We need a soft grip surface for the palm side of a finger's metal lower link, replaceable by hand when it wears; 1,000 a year. Heights count from the knuckle's axis. The link offers a seat 12 mm wide, sunk 1.2 mm below its face, starting at 5.8 mm, and the face is cut away above 34 mm. Down the middle runs an open channel 7.3 mm wide. Both its walls have a groove 0.5 mm deep, from 0.8 to 1.8 mm below the seat, straight between 11 and 29 mm. A steel rope lies in the channel and swings toward the pad's upper end as the finger bends, so it needs a free path there. Gripped objects press on the pad with up to 50 N.

The pad has to hold while gripping and still peel off, so it snaps in without glue or screws. Moulded TPU of 90 Shore A is soft enough to grip and stiff enough for a barb.

The plate is 1.7 mm thick and stands 0.5 mm proud of the link's face, 11.8 mm wide and from 7.4 to 32 mm high. Gripping presses it on to the metal, so the barbs carry none of the 50 N. A flush plate of 1.2 mm would be too low: the link's metal face runs on 1.25 mm wide on both sides of the seat, so a hard object wider than 12 mm, such as a handle across the finger, would rest on metal and hardly load the pad. Behind the plate stand two rails 18.8 mm long, one against each wall of the channel. Their barbs reach 0.45 mm behind the wall's edge, and a slope on the leading side lets them in.

A slot 2.4 mm wide, open at the upper end and 10 mm long, clears the rope's swing. The rails leave the middle of the channel free.

CAD program (FreeCAD, mm):

```python
"""Long pad."""

import FreeCAD as App
import Part
from FreeCAD import Vector

FINGERS = {"index": (-28.5, 3, 92.5, -3, 35, 51), "middle": (-8.5, 5, 97, 0, 42, 51),
           "ring": (12.7, 5, 94.7, 2, 42, 42), "little": (33.5, 3, 87.7, 4, 35, 37)}
LINK_Y = (-6, 7)
SHOULDER = 5.8
CHANNEL = 3.65
PAD_HALF, PAD_T, PAD_SHORT, PAD_SLOT = 6, 1.2, 10, (2.4, 10)
PAD_PROUD = 0.5  # above the link's metal face, so that wide objects bear on the pad
PAD_GROOVE, PAD_GROOVE_Y, PAD_GROOVE_FROM, PAD_GROOVE_R = 0.5, (-4, -3), 8, 3  # in the channel's walls, for the pad's barbs

length = FINGERS["middle"][4]

top, half, slot = length - PAD_SHORT, PAD_HALF - 0.1, PAD_SLOT[0] / 2
seat, (catch, end), wall = LINK_Y[0] + PAD_T, PAD_GROOVE_Y, CHANNEL - 0.05
rail = [(wall - 1, seat), (wall, seat), (wall, catch), (wall + PAD_GROOVE, catch), (wall + PAD_GROOVE, catch + 0.3), (wall - 0.1, end - 0.1), (wall - 1, end - 0.1)]

front, bottom = LINK_Y[0] - PAD_PROUD, SHOULDER + 1.6
pad = Part.makeBox(2 * half, seat - front, top - bottom, Vector(-half, front, bottom))
pad = pad.makeFillet(0.6, [e for e in pad.Edges if e.BoundBox.YLength > 1])

rail_from, rail_to = PAD_GROOVE_FROM + PAD_GROOVE_R - 0.4, top - PAD_GROOVE_R + 0.4
profile = Part.makePolygon([Vector(x, y, rail_from) for x, y in rail + rail[:1]])
barb = Part.Face(profile).extrude(Vector(0, 0, rail_to - rail_from))
pad = pad.multiFuse([barb, barb.mirror(Vector(0, 0, 0), Vector(1, 0, 0))]).removeSplitter()

# The slot is open at the top and has a round lower end
slot_z = top - PAD_SLOT[1] + slot
left, right = Vector(-slot, 0, slot_z), Vector(slot, 0, slot_z)
above_right, above_left = Vector(slot, 0, top + 1), Vector(-slot, 0, top + 1)
slot_wire = Part.Wire([
    Part.Arc(left, Vector(0, 0, slot_z - slot), right).toShape(),
    Part.LineSegment(right, above_right).toShape(),
    Part.LineSegment(above_right, above_left).toShape(),
    Part.LineSegment(above_left, left).toShape(),
])
pad = pad.cut(Part.Face(slot_wire).extrude(Vector(0, -10, 0))).removeSplitter()

result = pad
Part.show(result)
```
